The body of a ball screw lift module, 2480 mm long, houses the screw and guides its carriage over a stroke of 1800 mm. Datum: middle of the front face, lower end.

- Screw axis 29 mm behind the front. The nut's flange is 62 mm wide and travels inside.
- A size 20 profile rail, 2100 mm long, starts at 375 mm. Its seat lies 71 mm behind the front; it takes M5 screws at 60 mm pitch, the first at 405 mm.
- The carriage's neck, 34 mm wide, comes out through the front. A strip 45 mm wide covers the opening. At each end a clamp holds it with two M4 screws, 53 mm apart and 7 mm from the end.
- Inside, below the rail, sit a steady and a buffer block. M6 countersunk screws hold them from both sides, 38 mm behind the front: the steady at 275 mm, the block at 292.5 and 307.5 mm.
- End blocks carry the screw's bearings and must sit on its axis.
- M6 slot nuts hold the body from behind in two rows 40 mm apart. Switches must be adjustable along both sides.
- Thrust up to 1700 N. Room: 90 mm square.
- 20 a year, indoors.

One section over 2.48 m, with slots on three sides, calls for an extrusion; milling it from bar would waste most of the metal. About 50 m of 6063-T6 covers a year.

The section is 80 mm square. Its cavity is 64 mm wide where the nut's flange runs, which leaves 1 mm each side. The mouth is 36 mm, so the neck has the same gap and the strip rests on 4.5 mm at each edge.

An extruded face is not straight enough for a rail. The seat is therefore milled, in one set-up with both ends, so that the ends stand square to it. Under it 9 mm of metal take the M5 threads.

Two 4 mm dowel holes in each end place the bearing blocks, and four M5 threads hold them. T-slots serve slot nuts and switches. Countersunk side holes, 275 to 308 mm up, take screws for pieces inside. The body is anodised.

The model, in build123d:

```python
"""Module body."""

from build123d import *

UP = (0, 0, 1)
DOWN = (0, 0, -1)
FRONT = (0, -1, 0)
LEFT = (-1, 0, 0)
RIGHT = (1, 0, 0)
BELOW = (Align.CENTER, Align.CENTER, Align.MAX)


def pair(half, centre=0):
    return (centre - half, centre + half)


def grid(us, vs):
    return [(u, v) for u in us for v in vs]


def row(first, pitch, count):
    return [first + k * pitch for k in range(count)]


def shifted(pattern, du, dv):
    return [(u + du, v + dv) for u, v in pattern]


PITCH = {3: 0.5, 4: 0.7, 5: 0.8, 6: 1, 8: 1.25, 10: 1.5, 20: 2.5}
CLEAR = {3: 3.4, 4: 4.5, 5: 5.5, 6: 6.6, 8: 9, 10: 11}
CONE = 2.24  # ISO 10642 head over thread diameter
LEAD_IN, PRESS = 0.5, 0.02
LIFT_STROKE = 1800
LIFT_HEADROOM = 20
LIFT_OVERRUN = 14  # from each limit switch until the supports lie against the buffers; from 200 mm/s the loaded lift stops in 8
LIFT_LOW, LIFT_HIGH = LIFT_HEADROOM - LIFT_STROKE - LIFT_OVERRUN, LIFT_HEADROOM + LIFT_OVERRUN
TUBE = 45
FOOT_T = 20
BASE_TOP = FOOT_T + TUBE
RAIL_PITCH = 60
MODULE = 80
FOOT_BLOCK_T = 20
BODY_L = 2480
BODY_Z = BASE_TOP + FOOT_BLOCK_T
RAIL_SEAT_Y = 71
MOUTH = 18
CAVITY = [(12, 67), (24.5, 67), (28.5, 63), (28.5, 51), (32, 47), (32, 15), (23, 4), (MOUTH, 4)]  # right half
SLOT_4 = (4.5, 1.8, 7.4, 5)
SLOT_6 = (6.2, 3, 11, 9.2)
SWITCH_SLOT_Y, SIDE_SLOT_Y, BACK_SLOT_X = 22, 58, 20
END_HOLES = grid(pair(33.5), pair(33.5, MODULE / 2))
END_DOWELS, END_DOWEL, END_DOWEL_DEEP = grid(pair(36), (38,)), (4, 16), 8  # put the end blocks' bores on the screw's axis
INNER_RAIL_Z = 460
INNER_RAIL_HOLES = row(30, RAIL_PITCH, 35)
CLAMP_H = 14
CLAMP_X = 26.5
NUT_FLANGE_T = 10
CARRIAGE_Z = 2345
NUT_HOUSING_Z = (-80, 125)
SUPPORT_T = 20
BUMPER_PROUD = 3
INNER_LOW, OUTER_LOW = LIFT_HIGH - 1200, LIFT_HIGH - 600
INNER_LOWER_Z = CARRIAGE_Z + NUT_HOUSING_Z[0] - NUT_FLANGE_T + LIFT_LOW - INNER_LOW - SUPPORT_T
OUTER_LOWER_Z = INNER_LOWER_Z + INNER_LOW - OUTER_LOW - BUMPER_PROUD - SUPPORT_T
BUFFER_H = 15
BUFFER_BLOCK_H = 30
BUFFER_BLOCK_SCREWS = (7.5, 22.5)
BUFFER_BLOCK_Z = OUTER_LOWER_Z + OUTER_LOW - BUMPER_PROUD - BUFFER_H - BUFFER_BLOCK_H
STEADY_Z, STEADY_SCREW_Y = BUFFER_BLOCK_Z - SUPPORT_T, 38
SIDE_SCREWS = grid((STEADY_SCREW_Y,), [STEADY_Z + SUPPORT_T / 2, *(BUFFER_BLOCK_Z + z for z in BUFFER_BLOCK_SCREWS)])


def facing(point, way, along=None):
    """The place at point whose z axis points along way."""
    return Plane(origin=point, x_dir=along, z_dir=way).location


def spots(way, level, pattern):
    """Places on the face that looks along way and lies at level; pattern gives the two other coordinates."""
    k = [abs(v) for v in way].index(1)
    return [facing((*p[:k], level, *p[k:]), way) for p in pattern]


def drilled(way, level, pattern, d, depth):
    with Locations(*spots(way, level, pattern)):
        Cylinder(d / 2, depth, align=BELOW, mode=Mode.SUBTRACT)


def tapped(way, level, pattern, size, depth, blind=False):
    drilled(way, level, pattern, size, depth)
    if blind:
        drilled(way, level, pattern, size - PITCH[size], depth + 3 * PITCH[size])


def coned(way, level, pattern, wide, narrow):
    with Locations(*spots(way, level, pattern)):
        Cone(narrow / 2, wide / 2, (wide - narrow) / 2, align=BELOW, mode=Mode.SUBTRACT)


def countersunk(way, level, pattern, size, depth):
    drilled(way, level, pattern, CLEAR[size], depth)
    coned(way, level, pattern, CONE * size, CLEAR[size])


def seat(way, level, pattern, d, depth):
    """A reamed or bored fit with its lead-in."""
    drilled(way, level, pattern, d, depth)
    coned(way, level, pattern, d + 2 * LEAD_IN, d)


def side_holes(level, pattern, feature, *sizes):
    """The same holes in the left and the right face."""
    for way in (LEFT, RIGHT):
        feature(way, way[0] * level, pattern, *sizes)


def prism(plane, corners, length, mode=Mode.ADD):
    with BuildSketch(plane) as outline:
        with BuildLine():
            Polyline(*corners, close=True)
        make_face()
    extrude(outline.sketch, amount=length, dir=plane.z_dir, mode=mode)


def mirrored(half):
    return half + [(-u, v) for u, v in reversed(half)]


def t_slot(mouth, along, slot):
    """The corners of a T-slot in an outline that runs anticlockwise, there in the direction along."""
    opening, lip, width, depth = slot
    half = [(opening / 2, 0), (opening / 2, lip), (width / 2, lip), (width / 2, depth)]
    steps = [(-u, v) for u, v in half] + half[::-1]
    return [(mouth[0] + u * along[0] - v * along[1], mouth[1] + u * along[1] + v * along[0]) for u, v in steps]


def body_outline(seat_y=RAIL_SEAT_Y):
    h = MODULE / 2
    right = [(CAVITY[0][0], seat_y), *CAVITY, (MOUTH, 0), (h - 1, 0), (h, 1), *t_slot((h, SWITCH_SLOT_Y), (0, 1), SLOT_4), *t_slot((h, SIDE_SLOT_Y), (0, 1), SLOT_6),
             (h, MODULE - 1), (h - 1, MODULE), *t_slot((BACK_SLOT_X, MODULE), (-1, 0), SLOT_6)]
    return mirrored(right)


with BuildPart() as body:
    prism(Plane.XY, body_outline(), BODY_L)
    tapped(DOWN, 0, END_HOLES, 5, 13, blind=True)
    tapped(UP, BODY_L, END_HOLES, 5, 13, blind=True)
    tapped(FRONT, RAIL_SEAT_Y, [(0, INNER_RAIL_Z - BODY_Z + z) for z in INNER_RAIL_HOLES], 5, MODULE - RAIL_SEAT_Y)
    tapped(FRONT, 0, grid(pair(CLAMP_X), (CLAMP_H / 2, BODY_L - CLAMP_H / 2)), 4, 12)
    side_holes(MODULE / 2, shifted(SIDE_SCREWS, 0, -BODY_Z), countersunk, 6, 10)
    for way, level in ((DOWN, 0), (UP, BODY_L)):
        seat(way, level, END_DOWELS, END_DOWEL[0] - PRESS, END_DOWEL_DEEP + 2)

result = body.part
```
